A toy's crankshaft is to turn once for every 40 turns of its motor. This part receives the drive.

- **Worm:** acetal, single start, module 0.5, 20° pressure angle, 6 mm outside. Its axis passes at a right angle, 12.5 mm from the crankshaft's. Datum: the plane through the worm's axis, square to the crankshaft.
- **Shaft:** 2 mm steel with a knurled 2.2 mm seat from -3.5 to +1.5 mm, and a 3.6 mm collar behind it at -3.5 mm. The part comes on from the + side.
- **Torque:** 12 mN m running and 46 at stall. About 290 mN m if someone leans on the stopped toy.
- **Speed:** 160 rpm, dry and open, indoors.
- **Mesh:** nobody adjusts it, and the centre distance may vary by about 0.1 mm.
- **Quantity:** 20,000 a year.

Forty teeth of module 0.5 give a 10 mm pitch radius, which with the worm's 2.5 mm fills the 12.5 mm centre distance.

PA6 runs dry against acetal and is moulded. The teeth are straight, so the gear leaves its mould without turning. They are thinned for backlash, since the centre distance can't be set.

The toothed rim is 3 mm wide and centred on the worm. A 5 mm hub runs back to the collar and makes the bore 5 mm long, the full length of the knurled seat. The 2.1 mm bore slides over the 2 mm shaft and grips the 2.2 mm seat. A 0.4 mm fillet joins hub and rim.

The 290 mN m case puts 29 N on the teeth. On a single tooth 0.94 mm thick at its foot, loaded at the tip, that is about 65 MPa, which is too much for moist nylon. It needs a test.

The part in CadQuery (millimetres):

```python
"""Gear. Packed ready pressed onto the crankshaft."""

from math import acos, cos, degrees, pi, radians, sin, tan
import cadquery as cq

LEAD_IN = 0.3
BLEND = 0.4
MODULE, TEETH, PRESSURE_ANGLE = 0.5, 40, 20
BACKLASH = 0.15  # half off the gear's teeth, half off the worm's; the thread's slant across straight teeth takes up 0.07
GEAR_W, GEAR_HUB_D, GEAR_HUB_L = 3, 5, 5
GEAR_BORE = 2.1
WORM_LEAD = pi * MODULE
GEAR_STOP = GEAR_W / 2 - GEAR_HUB_L


def polar(r, angle, origin=(0, 0)):
    return origin[0] + r * cos(radians(angle)), origin[1] + r * sin(radians(angle))


def hub_bore(z0, z1, d):
    """A press bore with a lead-in at each mouth."""
    r = d / 2
    return (
        cq.Workplane("XZ")
        .polyline([(0, z0), (r + LEAD_IN, z0), (r, z0 + LEAD_IN), (r, z1 - LEAD_IN), (r + LEAD_IN, z1), (0, z1)])
        .close()
        .revolve(360, (0, 0), (0, 1))
    )


pitch_r, step = MODULE * TEETH / 2, 360 / TEETH
base_r = pitch_r * cos(radians(PRESSURE_ANGLE))
root_r, foot_r, tip_r = pitch_r - 1.25 * MODULE, pitch_r - MODULE, pitch_r + MODULE


def involute(r):
    return tan(acos(base_r / r)) - acos(base_r / r)


def flank(r, angle, side):
    return polar(r, angle + side * degrees((WORM_LEAD - BACKLASH) / 4 / pitch_r + involute(pitch_r) - involute(r)))


bore = hub_bore(GEAR_STOP, GEAR_W / 2, d=GEAR_BORE)
hub = cq.Workplane("XY", origin=(0, 0, GEAR_STOP)).circle(GEAR_HUB_D / 2).extrude(GEAR_HUB_L)

profile = cq.Workplane("XY").moveTo(*flank(foot_r, 0, -1))
for a in (k * step for k in range(TEETH)):
    profile = (
        profile.threePointArc(flank(pitch_r, a, -1), flank(tip_r, a, -1))
        .lineTo(*flank(tip_r, a, 1))
        .threePointArc(flank(pitch_r, a, 1), flank(foot_r, a, 1))
        .threePointArc(polar(root_r, a + step / 2), flank(foot_r, a + step, -1))
    )

gear = (
    profile.close()
    .extrude(GEAR_W / 2, both=True)
    .union(hub)
    .edges(cq.selectors.NearestToPointSelector((0, 0, -GEAR_W / 2)))
    .fillet(BLEND)
    .cut(bore)
)

result = gear
```
